Suction pads hang on a lifter's arms by a bracket that slips over the arm and is held by one quick-release pin. The arm is 45 mm square, with corners rounded to 6 mm, and painted. The pin is Ø10, crosses the arm's centre, and grips at most 55 mm over everything. The pad's mounting plate, 56 × 98 mm, is welded on below, with its face 28.5 mm from the pin's axis; an M6 stud stands 4 mm out of its middle. One pad pulls with up to 1,310 N, away from the arm or sideways, at the glass, 85 mm from the pin's axis. The bracket has to go on by hand on site, in the wet. Each lifter carries eight, four of them as spare stations without a plate, so 480 a year are needed.

One U-shaped piece does it, laser-cut from 4 mm S235 and folded twice. The legs stand 46.5 mm apart inside, 1.5 mm wider than the tube, so that paint and dirt don't jam it. Outside they measure 54.5 mm, just within the pin's grip.

The pin's holes are 10.2 mm and lie 28.5 mm above the weld face. The legs rise to 44 mm and leave about 10 mm of metal beyond each hole. In a straight pull, with 655 N per leg, the shear there is under 10 MPa. A sideways pull puts 1,310 × 85/50.5 = 2.2 kN on one leg, for about 27 MPa.

Between base and arm 2 mm remain, so the 42 mm long saddle can rock some 5° about its pin and help the pad find the glass. An 8 mm hole in the base clears the stud, whose tip ends flush with the sheet and can't touch the arm.

The legs' upper corners have a 5 mm radius for the hands. Zinc plating comes last, after the plate is welded on where there is one.

CAD program (OpenSCAD, mm):

```openscad
// Arm saddle.

$fn = 96;
eps = 0.01;

DISC_DEPTH = 9.5;
HUB_H = 22;
HUB_TOP = DISC_DEPTH + HUB_H;
GUIDE_LENGTH = 25;
HOLDER_T = 6;
HOLDER_DEPTH = HUB_TOP + GUIDE_LENGTH - HOLDER_T;
SADDLE_T = 4;
SADDLE_LENGTH = 42;
SADDLE_H = 44;
SADDLE_R = 5;
SADDLE_PLAY = 1.5;
SADDLE_DEPTH = HOLDER_DEPTH + HOLDER_T;
LOCK_HOLE = 10.2;
ARM_DEPTH = 85;
ARM = 45;
SIDES = [-1, 1];

// A U-shaped area with bottom corners of radius r, centred on the bends.
module channel(half, r, top) {
    bend_z = 2 * SADDLE_T;
    hull() {
        for (side = SIDES)
            translate([side * half, bend_z]) circle(r);
        translate([-half - r, bend_z]) square([2 * (half + r), top - bend_z]);
    }
}

// The folded sheet, seen along the arm. Inner radius SADDLE_T.
module section(half) {
    difference() {
        channel(half, 2 * SADDLE_T, SADDLE_H + eps);
        channel(half, SADDLE_T, SADDLE_H + 2 * eps);
    }
}

// The flanges seen from the side, with round top corners.
module side_outline() {
    x = SADDLE_LENGTH / 2;
    hull() {
        translate([-x, -eps]) square([SADDLE_LENGTH, SADDLE_T]);
        for (side = SIDES)
            translate([side * (x - SADDLE_R), SADDLE_H - SADDLE_R]) circle(SADDLE_R);
    }
}

module saddle_for(tube) {
    half = (tube + SADDLE_PLAY) / 2 - SADDLE_T;
    pin = ARM_DEPTH - SADDLE_DEPTH;
    difference() {
        intersection() {
            rotate([90, 0, 90])
                linear_extrude(SADDLE_LENGTH + 2, center = true) section(half);
            rotate([90, 0, 0])
                linear_extrude(2 * tube, center = true) side_outline();
        }
        translate([0, 0, pin]) rotate([90, 0, 0])
            cylinder(d = LOCK_HOLE, h = 2 * tube, center = true);
        // clears the M6 stud in the mounting plate
        translate([0, 0, -eps]) cylinder(d = 8, h = SADDLE_T + 2 * eps);
    }
}

saddle_for(ARM);
```
